- Joins a stepper motor to the top of a polishing head and centres it on the driven shaft.
- Datum: shaft axis, top face of the head's housing z = 0.
- Motor above: NEMA 17, 42.3 square, pilot 22 × 2, shaft 18 long, four M3 threads 4.5 deep on a 31 square.
- Housing below: x −30 to 24, y −32 to 24, bore 27; M3 threads at (7.5, −27.5) and (−26, 5); four pockets 6.5 across and 3.5 deep in its top face, in line with the motor's threads.
- Driven shaft ends at z = −8.5. The coupling, 19 across, reaches from z = −17.5 to 7.5.
- A 6 mm cable climbs past the corner x < −23, y > 10. The tie that holds it to the motor crosses above (−26, 5) at z = 18.
- Torque 0.4 N m; the head is also turned upside down.
- The motor should come off together with this part.
- 300 a year.

Thickness is the first thing to settle. The motor's shaft is 18 mm long, and at 10 mm thickness it ends 8 mm below the housing's top, 0.5 mm above the driven shaft. A plate 1 mm thinner would make the two collide.

I mill it from 6061 and anodise it. A 1.5 mm spigot of 26.96 mm enters the housing's bore. The 22 mm bore above takes the motor's pilot and runs right through, so the 19 mm coupling turns inside it with 1.5 mm all round.

The motor's four screws come from below, and their 3 mm heads sink into the housing's pockets. The two housing screws sit in 3 mm counterbores outside the motor's square and can be reached with the motor in place, the left one once the cable's tie above it is cut. Once the coupling is loosened from the driven shaft, plate, motor and coupling therefore lift off as one unit.

The rear left corner is cut out for the cable with a 6.2 mm radius. The right edge ends at x = 19, which leaves 3.5 mm beside the motor screws' centres.

The part in CadQuery (millimetres):

```python
"""Top plate."""

import cadquery as cq

CLEARANCE = {2: 2.4, 2.5: 2.9, 3: 3.4, 4: 4.5, 5: 5.5, 8: 9}
COUNTERBORE = {2: 4.2, 2.5: 5, 3: 6, 4: 7.5, 8: 15}
LEAD_IN = 0.4
RUN = 0.04
LARGE_R = 6.2
EDGE = 0.6  # the chamfer round a top face
MOTOR_HOLES = 31
MOTOR_PILOT = 22
HEAD_X = (-30, 24)
HEAD_Y = (-32, 24)
HEAD_NOTCH = (-23, 10)
TOP_T, TOP_RIGHT, TOP_SCREWS = 10, 19, [(7.5, -27.5), (-26, 5)]
TOP_BORE = 27


def head_plan(right):
    return cq.Workplane("XY").polyline([
        (HEAD_X[0], HEAD_Y[0]),
        (right, HEAD_Y[0]),
        (right, HEAD_Y[1]),
        (HEAD_NOTCH[0], HEAD_Y[1]),
        HEAD_NOTCH,  # the motor's cable climbs here
        (HEAD_X[0], HEAD_NOTCH[1]),
    ]).close()


def make_top_plate():
    plate = (
        head_plan(TOP_RIGHT)
        .extrude(TOP_T)
        .edges(cq.selectors.NearestToPointSelector((*HEAD_NOTCH, TOP_T / 2)))
        .fillet(LARGE_R)
        .faces(">Z").edges()
        .chamfer(EDGE)
    )

    # spigot
    plate = plate.union(cq.Workplane("XY").circle((TOP_BORE - RUN) / 2).extrude(-1.5))

    # motor pilot, with a lead-in at the top
    plate = (
        plate.faces(">Z").workplane(origin=(0, 0, TOP_T))
        .hole(MOTOR_PILOT)
        .faces(">Z").edges(cq.selectors.RadiusNthSelector(-1))
        .chamfer(LEAD_IN)
    )

    # motor screws and counterbored top screws
    return (
        plate.faces(">Z").workplane(origin=(0, 0, TOP_T))
        .rarray(MOTOR_HOLES, MOTOR_HOLES, 2, 2)
        .hole(CLEARANCE[3])
        .faces(">Z").workplane(origin=(0, 0, TOP_T))
        .pushPoints(TOP_SCREWS)
        .cboreHole(CLEARANCE[3], COUNTERBORE[3], 3)
    )


result = make_top_plate()
```
